One washer is to serve four places in a warehouse vehicle. Each is a shaft end with an M6 thread in its middle.
- Lift guide shafts (4), 16 mm: it holds a polyurethane stop ring, 26 mm outside and 4 thick. Driven into the stop, each ring pushes with 5 kN. Room: 16 mm radius about the shaft, and 7 mm above its end.
- Pinions (2), bore 16, hub 28 mm: it clamps the hub along its shaft; one of the two turns in a 32 mm hole.
- Buffer rods (2), 10 mm: it holds a polyurethane buffer, 20 mm outside.
- Suspension pins (4), 16 mm, in a bush seated in a 22 mm bore: it must not pass that bore.
- Indoor use, some grease.
- 7,200 a year.

The guide shafts set the size. The washer should cover the whole 26 mm stop ring and stay inside a 16 mm radius, so it is 26 mm across. That also turns freely in the pinion's 32 mm hole and overlaps the suspension's 22 mm bore by 2 mm all round.

Height is short, so the screw's head must sink in. At 5 mm thick, an M6 countersink takes 3.4 mm and leaves 1.6 mm of straight bore. Two millimetres stay free above it.

At the stop the screw's head alone holds the washer, and the ring's 5 kN act 5.6 mm farther out. That gives 5,000 × 5.6/2π = 4,460 N·mm over 32 mm³, or about 140 MPa, which C45 carries.

It is turned from bar, drilled, countersunk and parted off, then zinc plated. At 7,200 a year one part for four jobs gives long runs and a single bin at assembly.

The model, in FreeCAD:

```python
"""End washer."""

import FreeCAD as App
import Part
from FreeCAD import Vector

LEAD_IN = 0.5
METRIC = {
    6: {"clear": 6.6, "sunk": 13.44},
}
WASHER_D, WASHER_T = 26, 5


def lathe_points(profile):
    """A profile of (diameter, z) or (diameter, z, chamfer), as points on XZ with its chamfers cut."""
    spots, out = [Vector(p[0] / 2, 0, p[1]) for p in profile], []
    for k, (p, spot) in enumerate(zip(profile, spots)):
        near = (spots[k - 1], spots[(k + 1) % len(spots)])
        out += [spot + (q - spot).normalize() * p[2] for q in near] if len(p) > 2 else [spot]
    return out


def turned(profile):
    points = lathe_points(profile)
    section = Part.Face(Part.makePolygon(points + points[:1]))
    return section.revolve(Vector(0, 0, 0), Vector(0, 0, 1), 360)


CLEAR, SUNK = METRIC[6]["clear"], METRIC[6]["sunk"]
WASHER_PROFILE = [
    (CLEAR, 0),
    (WASHER_D, 0, LEAD_IN),
    (WASHER_D, WASHER_T, LEAD_IN),
    (SUNK, WASHER_T),
    (CLEAR, WASHER_T - (SUNK - CLEAR) / 2),
]

result = turned(WASHER_PROFILE)
Part.show(result)
```
